- Carries the drives and controls of a machine. It is wired on the bench, then hung in a cabinet in one lift.
- Datum: middle of the cabinet's width, at its floor.
- Cabinet: 1,000 mm high inside, front opening 740 mm wide. M8 studs 340 mm to each side, at heights 230 and 880.
- Devices, fixed by M4 screws in ears 9 mm above and below the case:
  - four servo drives, 55 x 170
  - one supply, 130 x 170
  - six inverters, 72 x 150
  - two 640 mm top-hat rails with units up to 125 high; these have no ears, but a screw 15 mm from each end
- Drives and inverters need 30 mm at their sides and 80 mm above and below for air.
- Devices and wiring: about 22 kg.
- The devices earth through the panel; one M6 earth stud.
- 20 a year.

Everything is screwed on from the front at the bench, so the plate itself must hold the threads. I take 4 mm S235, laser-cut: M4 gets over five turns in it, and 26 tapped holes replace loose nuts behind. Zinc plating in place of paint lets the drives, inverters and supply earth through their screws and backs.

730 x 960 mm passes the 740 mm opening with 5 mm on each side and stands 25 mm above the floor. The bare plate weighs 22 kg, and 44 kg with its devices and wiring: two people must lift it in.

- Top row, centred at 830 mm: servo drives 30 mm apart, with the supply beside them, 85 mm under the roof.
- Middle row at 570 mm: inverters 33 mm apart, 100 mm below the drives.
- Rails at 330 and 150 mm. The tallest unit ends 103 mm below the inverters.

Four 9 mm holes fit over the M8 studs, 25 mm in from the sides. A 6 mm hole near the bottom takes the earth stud.

The part in build123d (millimetres):

```python
"""Mounting panel."""

from collections import namedtuple
from build123d import *

Holes = namedtuple("Holes", "points way d depth pitch blind head sink cone ream", defaults=(0, False, 0, 0, 0, False))
RIGHT = (1, 0, 0)
IN = (0, 0, -1)
PITCH = {3: 0.5, 4: 0.7, 5: 0.8, 6: 1, 8: 1.25, 10: 1.5, 12: 1.75, 20: 2.5}  # ISO 261
CLEARANCE = {3: 3.4, 4: 4.5, 5: 5.5, 6: 6.6, 8: 9, 10: 11, 12: 13.5}  # ISO 273
RUN_OUT = 3  # pitches of drilled hole under a blind thread


def row(count, pitch, middle=0):
    return [middle + (k - (count - 1) / 2) * pitch for k in range(count)]


def pair(half, middle=0):
    return [middle - half, middle + half]


def grid(xs, ys, zs):
    xs, ys, zs = (v if isinstance(v, (list, tuple)) else [v] for v in (xs, ys, zs))
    return [(x, y, z) for x in xs for y in ys for z in zs]


def clear(m, points, way, depth):
    return Holes(points, way, CLEARANCE[m], depth)


def tapped(m, points, way, depth, pitch=None):
    return Holes(points, way, m, depth, pitch or PITCH[m])


CABINET = (800, 1000, 300)
CABINET_T = 2
LEG_HALF = 340
PANEL, PANEL_LIFT, PANEL_STUD, PANEL_STUD_YS = (730, 960, 4), 12, (8, 30), (230, 880)
PANEL_FACE = CABINET_T + PANEL_LIFT + PANEL[2]
SERVO_DRIVE, SERVO_DRIVES = (55, 170, 165), grid(row(4, 85, -150), 830, PANEL_FACE)
LASER_SUPPLY, LASER_SUPPLY_AT = (130, 170, 165), (195, 830, PANEL_FACE)
INVERTER, INVERTERS = (72, 150, 135), grid(row(6, 105), 570, PANEL_FACE)
DIN_L = 640
DIN_YS = (330, 150)
EARTH_AT, SHELL_EARTH_AT, DOOR_EARTH_AT = (-200, 60), (60, 110), (-290, 60)
STUD_D = 6
PANEL_STUDS = Holes(grid(pair(LEG_HALF), PANEL_STUD_YS, CABINET_T), IN, PANEL_STUD[0], CABINET_T)
EARTH_HOLES = {"panel": Holes(grid(*EARTH_AT, PANEL[2]), IN, STUD_D, PANEL[2]), "shell": Holes(grid(-CABINET[0] / 2, *SHELL_EARTH_AT), RIGHT, STUD_D, CABINET_T),
               "door": Holes(grid(*DOOR_EARTH_AT, CABINET_T), IN, STUD_D, CABINET_T)}
DIN_HOLES = clear(4, grid(pair(DIN_L / 2 - 15), 0, 1), IN, 1)


def ear_holes(size):
    return clear(4, grid(0, pair(size[1] / 2 + 9), 4), IN, 4)


PANEL_HOLES = [clear(8, [(x, y, PANEL[2]) for x, y, _ in PANEL_STUDS.points], IN, PANEL[2]),
               tapped(4, [(x, y + e, PANEL[2]) for size, places in ((SERVO_DRIVE, SERVO_DRIVES), (LASER_SUPPLY, [LASER_SUPPLY_AT]), (INVERTER, INVERTERS)) for x, y, _ in places for _, e, _ in ear_holes(size).points]
                      + [(x, y, PANEL[2]) for y in DIN_YS for x, _, _ in DIN_HOLES.points], IN, PANEL[2])]
CUT = Mode.SUBTRACT
SINKING = (Align.CENTER, Align.CENTER, Align.MAX)
ACROSS = {"X": Plane.YZ, "Y": Plane.ZX, "Z": Plane.XY}


def facing(point, way):
    return Plane(origin=point, z_dir=way).location


def draw(sketch, start, end, axis="Z", mode=Mode.ADD):
    extrude(ACROSS[axis].offset(start) * sketch, amount=end - start, dir=ACROSS[axis].z_dir, mode=mode)


def drill(*patterns):
    for holes in patterns:
        with Locations(*[facing(point, -Vector(holes.way)) for point in holes.points]):
            Cylinder(holes.d / 2, holes.depth, align=SINKING, mode=CUT)
            if holes.head:
                Cylinder(holes.head / 2, holes.sink, align=SINKING, mode=CUT)
            if holes.cone:
                Cone(holes.d / 2, holes.cone / 2, (holes.cone - holes.d) / 2, align=SINKING, mode=CUT)
            if holes.blind:
                Cylinder((holes.d - holes.pitch) / 2, holes.depth + RUN_OUT * holes.pitch, align=SINKING, mode=CUT)


def rounded(xs, ys, r, turn=0):
    with BuildSketch() as outline:
        with Locations((sum(xs) / 2, sum(ys) / 2)):
            RectangleRounded(abs(xs[1] - xs[0]), abs(ys[1] - ys[0]), r, rotation=turn)
    return outline.sketch


with BuildPart() as panel:
    draw(rounded(pair(PANEL[0] / 2), pair(PANEL[1] / 2, CABINET[1] / 2 + 5), 5), 0, PANEL[2])
    drill(*PANEL_HOLES, EARTH_HOLES["panel"])

result = panel.part
```
